This cover closes the front of a floor scrubber between its water tank and its bumper, over a circuit board and sensors.

Datum: the floor on the centre line, below the step where the tank's underside ends. Distances run forward.

- Tank underside: 520 mm high.
- Chassis flange: underside 271 mm high, tapped M5 at 38 mm forward, 270 mm to each side, and at 74 mm forward, 205 mm to each side. The outer two screws also hold the bumper's posts, whose 3 mm tops lie against this cover from below.
- A laser scanner on the centre line reaches 172 mm forward. Heights from 205 to 268 mm must stay open for its beam.
- Two floor sensors have their lenses 164 mm forward, 56 mm to each side and 293 mm high, and look 25° downward.
- Stay behind the bumper's face, 216 mm forward, and within 610 mm of width.
- Kicks, splashes; removable for repair; 300 a year.

The floor sensors look down through the very place where the cover would close, so the lower edge needs the most thought. I run an upright band from 516 mm, 4 mm under the tank, down to 335 mm, and slope it back from there to the scanner's opening at 268 mm. In the middle 144 mm the sloping part is cut away to about 310 mm, which frees both sensors' view.

The underside turns in as a flange below the chassis and takes the four screws in 5.5 mm holes. Between the flanges it is open for the scanner.

The front is crowned on a 700 mm radius with 120 mm corners, which stiffens a 3 mm wall and sheds knocks. ABS forms easily and dents rather than shatters. Vacuum forming needs only one cheap tool. The back is cut open only after the sheet has left the tool, so the tool's back, which shapes nothing but scrap, can slope freely. On the other sides 1.5° of draft is little for a sheet that shrinks onto its tool, and compressed air has to help it off.

The part in CadQuery (millimetres):

```python
"""Nose cover, upside down: z runs down from its upper rim, 516 mm above the floor. x runs to the rear, and the brief's datum lies at x = CHIN_X."""

import math
import cadquery as cq

CLEAR = {5: 5.5}
CHIN_X = -474
COVER_T = 3
SCRAP = 10
NOSE_DRAFT = 1.5  # degrees
BAND_X, BAND_Y, BAND_Z = (-665, -642), 298, (268, 335, 516)
BAND_END = CHIN_X - 5
HEIGHT = BAND_Z[2] - BAND_Z[0]


def tan(angle):
    return math.tan(math.radians(angle))


def bow(z, front, half, crown, corner, back, inset=0):
    """A plan at height z with a crowned front, round corners and straight flanks."""
    front, half, crown, corner = front + inset, half - inset, crown - inset, corner - inset
    a = math.asin((half - corner) / (crown - corner))
    x1, y1, x2 = front + crown * (1 - math.cos(a)), crown * math.sin(a), front + crown - (crown - corner) * math.cos(a)
    return (
        cq.Workplane("XY", origin=(0, 0, z))
        .moveTo(back, -half)
        .lineTo(x2, -half)
        .tangentArcPoint((x1, -y1), relative=False)
        .threePointArc((front, 0), (x1, y1))
        .tangentArcPoint((x2, half), relative=False)
        .lineTo(back, half)
        .close()
        .val()
    )


def nose_cover_form(inset):
    """Upside down: the band, then the chin that slopes in to the laser slot."""
    lean = (BAND_X[1] - BAND_X[0]) / (BAND_Z[1] - BAND_Z[0])
    rows = ((-SCRAP, BAND_X[0]), (BAND_Z[2] - BAND_Z[1], BAND_X[0]), (HEIGHT - inset, BAND_X[1] - inset * lean))
    plans = [bow(z, x, BAND_Y, 700, 120, CHIN_X + 40, inset + z * tan(NOSE_DRAFT)) for z, x in rows]
    return (
        cq.Workplane(obj=cq.Solid.makeLoft(plans, True))
        .clean()
        .faces(">Z")
        .edges("not >X")
        .fillet(8 - inset)
    )


NOSE_TRIM = [(-652, -72), (-590, -72), (-590, -180), (BAND_END + 20, -180)]
NOSE_TRIM_Z = 185

# The sheet over its tool, trimmed at the rim and at the rear
cover = (
    nose_cover_form(0)
    .cut(nose_cover_form(COVER_T))
    .intersect(
        cq.Workplane("XY")
        .box(300, 800, 300, centered=(False, True, False))
        .translate((BAND_END - 300, 0, 0))
    )
)

trim = (
    cq.Workplane("XY", origin=(0, 0, NOSE_TRIM_Z))
    .polyline(NOSE_TRIM + [(x, -y) for x, y in reversed(NOSE_TRIM)])
    .close()
    .extrude(300 - NOSE_TRIM_Z)
    .edges("|Z")
    .fillet(12)
)

POST_SCREWS, CHIN_SCREWS = ([(x, -y), (x, y)] for x, y in ((-512, 270), (-548, 205)))

nose_cover_holes = (
    cq.Workplane("XY", origin=(0, 0, HEIGHT - COVER_T - 1))
    .pushPoints(POST_SCREWS + CHIN_SCREWS)
    .circle(CLEAR[5] / 2)
    .extrude(COVER_T + 3)
)

result = cover.cut(trim).cut(nose_cover_holes)
```
